- Ties the two side plates of a launch carriage together, and serves as an axle. It is needed in five places, 1,000 a year.
- Datum: inner face of the left plate. The right plate's inner face is at 104 mm, and this bar sets that distance.
- An M6 screw comes through each plate on the bar's axis and reaches 12 mm past its inner face.
- In four places it carries two ball bearings 6901, bore 12, centred 3.5 mm from each plate. They must slide on by hand, and take 500 N each.
- In the fifth it carries a catch roller's inner ring, bore 12 and 14 wide, centred at 52 mm. That ring takes 1,300 N sideways to the bar.
- Short loads, one launch at a time; outdoors.

One bar for all five places must suit the worst of them, the catch roller. Treated as a point load in the middle of 104 mm, 1,300 N gives 33.8 N·m. A solid 12 mm bar then sees 199 MPa. 6061-T6 yields near 275 MPa and would leave a factor of 1.4. 7075-T6, near 500 MPa, leaves 2.5, and the bearings' bore allows no thicker bar.

I buy ground rod to 12 g6, so that the rings slide on and the diameter needs no machining. It is sawn, and then both ends are faced to 104 mm, because that length spaces the plates and keeps them parallel.

Each end has an M6 thread 16 mm deep, which takes the screw's 12 mm with room to spare. The drilled holes stop at 20 mm, so the middle, where the bending is greatest, stays solid. Chamfers of 0.5 mm lead the bearings on.

CAD program (OpenSCAD, mm):

```openscad
// Cross bar.

$fn = 96;

BAR_D = 12;
BAR_L = 104;
BAR_THREAD = 16;
BAR_DRILL = 20;
eps = 0.01;

module rod(d, length, bevel) {
    rotate_extrude()
        polygon([
            [0, 0],
            [d / 2 - bevel, 0],
            [d / 2, bevel],
            [d / 2, length - bevel],
            [d / 2 - bevel, length],
            [0, length]
        ]);
}

// Origin on the face that it opens, going down along -z
module hole(r, depth) {
    translate([0, 0, -depth])
        cylinder(r = r, h = depth + eps);
}

module tapped_hole() {
    hole(3, BAR_THREAD);  // M6
    hole(2.5, BAR_DRILL);
}

difference() {
    rod(BAR_D, BAR_L, 0.5);
    translate([0, 0, BAR_L]) tapped_hole();
    rotate([180, 0, 0]) tapped_hole();
}
```
